A cargo deck widens by 60 mm on each side. At the front, both side wings slide in one crosswise sleeve; this part is the wing's sliding arm, and the same part must serve left and right.

Measured from the sleeve's middle, with the wing out:
- Sleeve: 46 × 21 mm inside, reaching 97 mm to each side.
- The wing's own socket, 46 × 21 mm inside, runs from 158 to 185 mm.
- A hand-tightened M6 bolt presses up from below at 88 mm, 8 mm off the sleeve's centre line.
- An M5 countersunk screw sits in the underside at 147 mm. It must pass into the sleeve.
- Worst load: 1.2 kN upwards, 250 mm outside the sleeve's mouth.
- The arms must not meet when both wings are in.
- Dirt and rain; 600 a year.

Two arms share one sleeve, and length inside it is what keeps a wing from drooping. Arms that simply met in the middle would have 97 − 60 = 37 mm left inside with the wings out. So each arm gets a tongue of less than half the width, and the two pass side by side. That keeps 95 mm engaged.

The tongue is 21 mm wide and 118 mm long, and leaves 2 mm to its neighbour. Beyond it the arm is 44 mm wide to fill the socket. With both wings in, each tip stops 2 mm short of the other's root.

At the mouth the tongue sees 1200 × 250 = 300 N m. A solid section 21 × 20 mm takes that at 214 MPa, so I mill it from S355 flat bar. The tip's corners are cut back to find the sleeve. The M5 hole is countersunk to bring the screw's head flush. Turned half round, the part fits the other wing.

CAD program (CadQuery, mm):

```python
"""Front slider."""

import math
import cadquery as cq


def tan(angle):
    return math.tan(math.radians(angle))


SLIDER = (45, 20, 2)
SUNK_HEAD = 11.2
FRONT_HALF = 185
SLIDER_W, TONGUE = 44, (2, 120, 21)  # the front sliders are solid, and their tongues pass each other in the sleeve: tip, root, width
WING_PEG_X = 147
PEG_THREAD = (5, 12)


def tapped_end(d, depth):
    """A blind tapped hole from z = 0 down, with the tap drill's run-out and point."""
    core = {4: 3.3, 5: 4.2, 8: 6.8, 10: 8.5, 12: 10.2}[d] / 2
    drilled = depth + d / 2
    return (
        cq.Workplane("XZ")
        .polyline([(0, 0), (0, -drilled - core / tan(59)), (core, -drilled), (core, -depth), (d / 2, -depth), (d / 2, 0)])
        .close()
        .revolve(360, (0, 0), (0, 1))
    )


(tip, root, width), half = TONGUE, SLIDER_W / 2
peg_origin = (WING_PEG_X, 0, -SLIDER[1] / 2)
hole = tapped_end(*PEG_THREAD).rotate((0, 0, 0), (1, 0, 0), 180).translate(peg_origin)

slider = (
    cq.Workplane("XY")
    .polyline([
        (tip, 2 - half), (tip + 6, -half), (FRONT_HALF, -half), (FRONT_HALF, half), (root + 6, half), (root, half - 3), (root, width - half),
        (tip + 6, width - half), (tip, width - half - 2),
    ])
    .close()
    .extrude(SLIDER[1] / 2, both=True)
    .cut(hole)
    .faces("<Z")
    .workplane(origin=peg_origin)
    .cskHole(PEG_THREAD[0], SUNK_HEAD, 90, depth=PEG_THREAD[1])
)

result = slider
```
